This is the face to which one driven wheel of a 22.5 t vehicle is bolted. Sizes are from the wheel's middle: x along its axle, y along the vehicle.
- The wheel is 400 mm in diameter and 300 mm wide. Its axis lies 130 mm below the seat's underside, so the wheel reaches up past the seat.
- Two bearing housings press up on the underside. Their feet reach from x = 156 to 226 mm on each side and y = ±185 mm, with 22 mm holes for M20 bolts at x = ±191, y = ±150 mm.
- Blocks that take the driving thrust are welded on just beyond the feet, out to y = ±216 mm.
- Frame plates stand on top at x = 162 to 187 mm on each side and y = 205 to 230 mm at each end. Those at the sides touch the seat only within y = ±105 mm; beyond that they are arched, 60 mm high, to keep clear of the bolt holes.
- Load: 100 kN upward, 25 kN along y.
- Room: ±255 mm both ways. The bolts can be reached only from below.
- 80 a year.

The wheel has to pass through the seat, so this is a frame around a window. At 130 mm above its axis the wheel is 2 x √(200² − 130²) = 304 mm long. A window of 350 x 316 mm clears it by 23 mm at each end and 8 mm at each side.

Outside it measures 480 x 490 mm. That covers the housing feet and thrust blocks, and leaves a ledge beyond the frame plates for their welds. The 100 kN pushes the housings against the plate, nearly under the frame plates, so the bolts do not carry the weight.

As the bolts go in from below, the four holes are threaded M20 and need no nuts above. A 30 mm plate offers 1.5 diameters of thread and stays stiff between its supports. It is plasma-cut from S235. The holes are drilled and tapped after welding, with a magnetic drill, so that weld distortion does not shift them.

The model, in build123d:

```python
"""Drive seat. Its underside is z = 0, 130 mm above the wheel's axis."""

from build123d import *

SIDES = (-1, 1)
WHEEL_W = 300
HALF = WHEEL_W / 2
HOUSING_AT = HALF + 6
HOUSING_W = 70
FOOT_BOLTS = 300
SEAT_W, SEAT_L, SEAT_T, SEAT_WINDOW = WHEEL_W + 180, 490, 30, (WHEEL_W + 16, 350)
SEAT_BOLTS = [(s * (HOUSING_AT + HOUSING_W / 2), t * FOOT_BOLTS / 2) for s in SIDES for t in SIDES]

with BuildPart() as seat:
    with BuildSketch():
        RectangleRounded(SEAT_W, SEAT_L, 20)
        RectangleRounded(*SEAT_WINDOW, 15, mode=Mode.SUBTRACT)
    extrude(amount=SEAT_T)
    with Locations(*SEAT_BOLTS):
        Hole(20 / 2)

result = seat.part
```
